Behind the gearbox of a ducted rotor hangs a round pod, and its open lower end needs a streamlined closure that comes off for access to a servo. From the pod's end face, on its axis: the pod is 82 mm across with a 2.5 mm wall, and two 2.2 mm tapping screws pass through that wall 8 mm above the face, 70 degrees apart. The servo, 40 x 20 mm in section, reaches 6 mm below the face. With the aircraft on its skids the ground is 188 mm below. Rotor wash flows along the outside, and the closure carries no other load. Make ten a year.

The closure is a hollow cone with a rounded tip, 116 mm long, which leaves 72 mm to the ground. Its outline leaves the pod parallel to the axis and closes in a smooth curve, so the wash meets no corner at the joint. PA12 printing suits the shape and the small number, and the wide open top lets the powder out.

A collar reaches 15 mm up into the pod with 0.2 mm of radial gap, and so centres the cone. The collar is 4.8 mm thick, against 2.5 to 3 mm for the lower two thirds of the cone, because the two tapping screws cut their threads in it. Their pilot holes are 1.7 mm. The collar's bore is 67 mm, which clears the 45 mm diagonal of the servo.

The model, in CadQuery:

```python
"""Pod tail. Z points up along the pod's axis, and the pod's end face lies at z = -172."""

import cadquery as cq

WALL = 2.5

POD_TAIL = [(41, -172), (39.5, -208), (32, -250), (18, -279), (0, -288)]
POD_SCREW_Z = -164
POD_SCREW_ANGLES = (55, 125)
POD_LAP = 15

r, z = POD_TAIL[0]

cone = (
    cq.Workplane("XZ")
    .spline(POD_TAIL, tangents=[(0, -1), (-1, 0)])
    .lineTo(0, z)
    .close()
    .revolve(360, (0, 0, 0), (0, 1, 0))
)

room = (
    cq.Workplane("XZ")
    .spline(
        [(r - 7.5, z), (36.5, -208), (29.5, -249), (16, -277), (0, POD_TAIL[-1][1] + WALL)],
        tangents=[(0.2, -1), (-1, 0)],
    )
    .lineTo(0, z)
    .close()
    .revolve(360, (0, 0, 0), (0, 1, 0))
)

# The lap that slides into the pod
lap = (
    cq.Workplane("XZ")
    .polyline([
        (r - 7.5, z),
        (r - WALL - 0.2, z),
        (r - WALL - 0.2, z + POD_LAP - 1),
        (r - WALL - 1.2, z + POD_LAP),
        (r - 7.5, z + POD_LAP),
    ])
    .close()
    .revolve(360, (0, 0, 0), (0, 1, 0))
)

cone = cone.cut(room).union(lap)

# Radial screw holes through the lap
for a in POD_SCREW_ANGLES:
    screw = (
        cq.Workplane("YZ", origin=(45 - 14, 0, POD_SCREW_Z))
        .circle(1.7 / 2)
        .extrude(14)
        .rotate((0, 0, 0), (0, 0, 1), a)
    )
    cone = cone.cut(screw)

result = cone
```
